The base carries a small air nipper on a robot bracket while the nipper's 45 mm wide body slides 3 mm rearward over it; 2,000 are needed a year. Heights are from the bracket face and lengths from the first pair of M4 bracket screws, which are 20 mm apart; further pairs lie 3 mm behind (36 mm apart) and 20 mm behind (30 mm apart), and all enter up to 6 mm. Two guides under the body, 14.2 mm either side of centre and 16.3 mm ahead at rest, have 5.8 mm waists between heights 2.4 and 4.88 mm; a plate joins them below, from height 0.8 mm, reaching back to 12.4 mm ahead at rest, and turns up in front of the base, where its rear face is 23.7 mm ahead at rest. The body's underside is at 7 mm. A rod's 7.95 mm stud, 19 mm high, has its shoulder 37.7 mm behind and pulls forward with 95 N; an M3 stop screw sits 8.5 mm high, and a 7.8 mm air fitting passes above at height 35 mm.

One strip can give the sole, the guide forks and the upright for the rod, so I fold it from 2.28 mm stainless 304, laser cut. The front is joggled up 2.5 mm, which lets the moving plate pass beneath it and puts the sheet in the guides' waists with 0.1 mm above and below. The fork slots are 6.2 mm wide and end 0.7 mm beyond the waist at full travel.

The lug is 31 mm wide at its fold. The rod's pull bends the sole there with 95 × 17.9 / (31 × 2.28²/6) = 63 MPa, which 304 bears easily. Its hole is 8.1 mm, so the stud can find its own line. The round top ends at 29.5 mm, 1.6 mm under the passing fitting.

The bracket threads are tapped straight into the sheet. That gives only 3.3 turns of M4, but it keeps nuts out of the narrow space under the body.

CAD program (CadQuery, mm):

```python
"""Base. x runs rearward from the body's front face at rest, 23.7 mm ahead of the first pair of bracket screws; z runs up from the bracket face."""

from math import acos, atan2, cos, hypot, radians, sin, tan
import cadquery as cq

WIDTH = 45
BODY_H = 34
AXIS_Z = 24
BODY_TOP = AXIS_Z + BODY_H / 2
COVER_FRONT = -12
BASE_T, BASE_W, BASE_FRONT, BASE_CORNER_R = 2.28, 44, 3.5, 1.2
JOGGLE_X, JOGGLE_H, JOGGLE_ANGLE = 15.5, 2.5, 30
TAPER_X, LUG_W, LUG_R = 49, 31, 10.5
LUG_BACK = COVER_FRONT + 75.7
LUG_FRONT = LUG_BACK - BASE_T
PULL_Z = 19
PULL = 3
MOUNT_D = 4  # six M4 mounting threads, tapped in the sheet; screws may enter 6 at most
MOUNTS = [(x, side * pitch / 2) for x, pitch in ((23.7, 20), (26.7, 36), (43.7, 30)) for side in (-1, 1)]
LUG_HOLE = 8.1
STOP_Z = 8.5
STOP_D = 3
GUIDE_X = 7.4
GUIDE_Y = 14.2
WAIST_D = 5.8
FORK_PLAY = 0.2
GUIDES = (-GUIDE_Y, GUIDE_Y)
FORK_W = WAIST_D + 2 * FORK_PLAY
FORK_END = GUIDE_X + PULL + 0.5


def folded_base():
    """The base's full-width strip: raised tongue, joggle, sole, lug, bent at an inside radius of one thickness."""
    run = JOGGLE_H / tan(radians(JOGGLE_ANGLE))
    mitre = BASE_T / 2 * tan(radians(JOGGLE_ANGLE / 2))
    end = PULL_Z + LUG_R + 1
    upper = [(BASE_FRONT, JOGGLE_H + BASE_T), (JOGGLE_X + mitre, JOGGLE_H + BASE_T),
             (JOGGLE_X + run + mitre, BASE_T), (LUG_FRONT, BASE_T), (LUG_FRONT, end)]
    lower = [(BASE_FRONT, JOGGLE_H), (JOGGLE_X - mitre, JOGGLE_H),
             (JOGGLE_X + run - mitre, 0), (LUG_BACK, 0), (LUG_BACK, end)]
    strip = (
        cq.Workplane("XZ", origin=(0, WIDTH / 2, 0))
        .polyline(upper + lower[::-1])
        .close()
        .extrude(WIDTH)
    )
    inside = [lower[1], upper[2], upper[3]]
    outside = [upper[1], lower[2], lower[3]]
    for corners, radius in ((inside, BASE_T), (outside, 2 * BASE_T)):
        for a, b in corners:
            strip = strip.edges(cq.selectors.NearestToPointSelector((a, 0, b))).fillet(radius)
    return strip


def tangent(width, foot, radius, centre):
    """(y, z) where a slanted side, rising from a foot of this width, meets a round top."""
    angle = acos(radius / hypot(width / 2, centre - foot)) - atan2(centre - foot, width / 2)
    return radius * cos(angle), centre + radius * sin(angle)


bend_x, bend_z = LUG_FRONT - BASE_T, 2 * BASE_T
y, z = tangent(LUG_W, bend_z, LUG_R, PULL_Z)

side = [(BASE_FRONT, BASE_W / 2), (TAPER_X, BASE_W / 2), (bend_x, LUG_W / 2), (LUG_BACK + 1, LUG_W / 2)]
forks = (
    cq.Workplane("XY")
    .pushPoints([(0, g) for g in GUIDES])
    .slot2D(2 * FORK_END + FORK_W, FORK_W)
    .extrude(BODY_TOP)
)  # forks for the guides
plan = (
    cq.Workplane("XY")
    .polyline([(a, -b) for a, b in side] + side[::-1])
    .close()
    .extrude(BODY_TOP)
    .cut(forks)
    .faces("<X")
    .edges("|Z")
    .fillet(BASE_CORNER_R)
)

lug = (
    cq.Workplane("YZ", origin=(LUG_FRONT, 0, 0))
    .moveTo(-LUG_W / 2, bend_z)
    .lineTo(LUG_W / 2, bend_z)
    .lineTo(y, z)
    .threePointArc((0, PULL_Z + LUG_R), (-y, z))
    .close()
    .moveTo(0, PULL_Z)
    .circle(LUG_HOLE / 2)
    .moveTo(0, STOP_Z)
    .circle(STOP_D / 2)
    .extrude(BASE_T)
)
lug_waste = (
    cq.Workplane("YZ", origin=(LUG_FRONT, 0, bend_z))
    .rect(WIDTH, BODY_TOP, centered=(True, False))
    .extrude(BASE_T)
    .cut(lug)
)

mounts = cq.Workplane("XY").pushPoints(MOUNTS).circle(MOUNT_D / 2).extrude(BASE_T)

result = folded_base().intersect(plan).cut(lug_waste).cut(mounts)
```
